On one corner of a warehouse robot, a brake-release button and a speaker sit in a shallow recess of the plastic corner cover; this part is the recess's floor, and it also hangs the cover from the chassis. Measure u along the face from its end nearest the front panel, and height from the floor. The recess is 10 deep and open from u = 21 to 128, 160 to 192 high. The cover offers four bosses at u = 13 and 136, 165 and 187 high. The button needs a 19 mm panel hole; the speaker is 50 x 28. A horizontal chassis plate, its underside 204.9 high, begins 11.5 behind the face, but is cut away for a scanner from u = 75 to 147, as near as 36 behind the face. Presses reach 50 N. Output: 400 a year.

Button presses should go into the chassis and not into the plastic, so the floor of the recess is a steel bracket: 3.04 mm DC01, laser-cut, folded once and painted.

The face is 137 x 38, larger than the recess all round, so no gap shows. Four 3.4 holes meet the cover's bosses. The button's hole is 19.3, at u = 38. Six slots of 2.5 x 16 let the sound out around u = 92, about 230 mm² in all, and are narrow enough to keep fingers off the speaker glued behind.

A flange folds back under the chassis plate, reaching 33 behind the face. It runs only from u = 8 to 64, which keeps it well clear of the scanner. Two M3 threads in it take screws from above. The gauge is chosen for them: 3 mm gives six turns of thread, so no nuts are needed.

The model, in build123d:

```python
"""Speaker plate. x is -u, as the plate is mirrored at the end; y is the height from the floor; z = 0 is the cover's face, and z points out of it."""

from build123d import *

DECK_T = 3.04
BRACKET_T = DECK_T  # thick enough to be tapped M3
CLEAR = {3: 3.4, 4: 4.5, 5: 5.5, 6: 6.6, 8: 9}  # ISO 273, medium
DECK_TOP = 211
BAND = (156, 194)
RECESS_DEPTH = 10
CONTROL_Z, CONTROL_U, CONTROL_PITCH = 176, 38, 35
BUTTON_HOLE = 19
CONTROL_BOSSES = [(u, z) for u in (13, 136) for z in (165, 187)]
SHORT_FLANGE = [(20, -25), (52, -25)]
SPEAKER_U = 92
FRAME_TOP = DECK_TOP - DECK_T
FRAME_Z = FRAME_TOP - DECK_T
BELOW = (Align.CENTER, Align.CENTER, Align.MAX)


def shape(points, radius=0):
    """A polygon as a sketch of its own, with round corners."""
    with BuildSketch() as s:
        with BuildLine():
            Polyline(*points, close=True)
        make_face()
        if radius:
            fillet(s.vertices(), radius)
    return s.sketch if s.sketch.face().normal_at().Z > 0 else Sketch([-s.sketch.face()])


def window(x0, x1, y0, y1, radius=0, mode=Mode.SUBTRACT):
    """A rectangle between its edges, in the open sketch."""
    with Locations(((x0 + x1) / 2, (y0 + y1) / 2)):
        if radius:
            RectangleRounded(abs(x1 - x0), abs(y1 - y0), radius, mode=mode)
        else:
            Rectangle(abs(x1 - x0), abs(y1 - y0), mode=mode)


def circles(points, diameter, mode=Mode.SUBTRACT):
    with Locations(*points):
        Circle(diameter / 2, mode=mode)


def holes(plane, points, diameter, depth):
    """Holes sunk into the open part from a plane."""
    with Locations(plane), Locations(*points):
        Cylinder(diameter / 2, depth, align=BELOW, mode=Mode.SUBTRACT)


def level(z):
    return Plane.XY.offset(z)


def angle_section(along, up, t):
    """A bent angle with its outer corner at the origin; the inner radius is one thickness."""
    i, j = (1 if along > 0 else -1) * t, (1 if up > 0 else -1) * t
    with BuildSketch() as s:
        add(shape([(0, 0), (along, 0), (along, j), (i, j), (i, up), (0, up)]))
        fillet(s.vertices().sort_by_distance((0, 0))[0], 2 * t)
        fillet(s.vertices().sort_by_distance((i, j))[0], t)
    return s.sketch


def mirrored(part):
    with BuildPart() as p:
        add(part.mirror(Plane.YZ))
    return p.part


CONTROLS = [(CONTROL_U + k * CONTROL_PITCH, CONTROL_Z) for k in range(3)]


def control_plate(openings, screws):
    """The floor of a recess, drawn with x = u. A flange hangs it under the chassis plate, and ends short of the scanner"""
    first, last = screws[0][0] - 12, screws[1][0] + 12
    with BuildPart() as p:
        with BuildSketch(Plane((first, FRAME_Z, -RECESS_DEPTH), (0, 1, 0), (1, 0, 0))):
            add(angle_section(-20, -23, BRACKET_T))
        extrude(amount=last - first)
        with BuildSketch(level(-RECESS_DEPTH)):
            window(6, 143, BAND[0] + 1, BAND[1] + 1, 2, Mode.ADD)
        extrude(amount=-BRACKET_T)
        extrude(level(-RECESS_DEPTH) * openings, -BRACKET_T, mode=Mode.SUBTRACT)
        holes(level(-RECESS_DEPTH), CONTROL_BOSSES, CLEAR[3], BRACKET_T)
        holes(Plane.XZ.offset(BRACKET_T - FRAME_Z), screws, 3, BRACKET_T)
    return p.part


with BuildSketch() as s:  # brake release and sound slots
    circles(CONTROLS[:1], BUTTON_HOLE + 0.3, Mode.ADD)
    with Locations((SPEAKER_U, CONTROL_Z)), GridLocations(6, 0, 6, 1):
        SlotOverall(16, 2.5, 90)

result = mirrored(control_plate(s.sketch, SHORT_FLANGE))
```
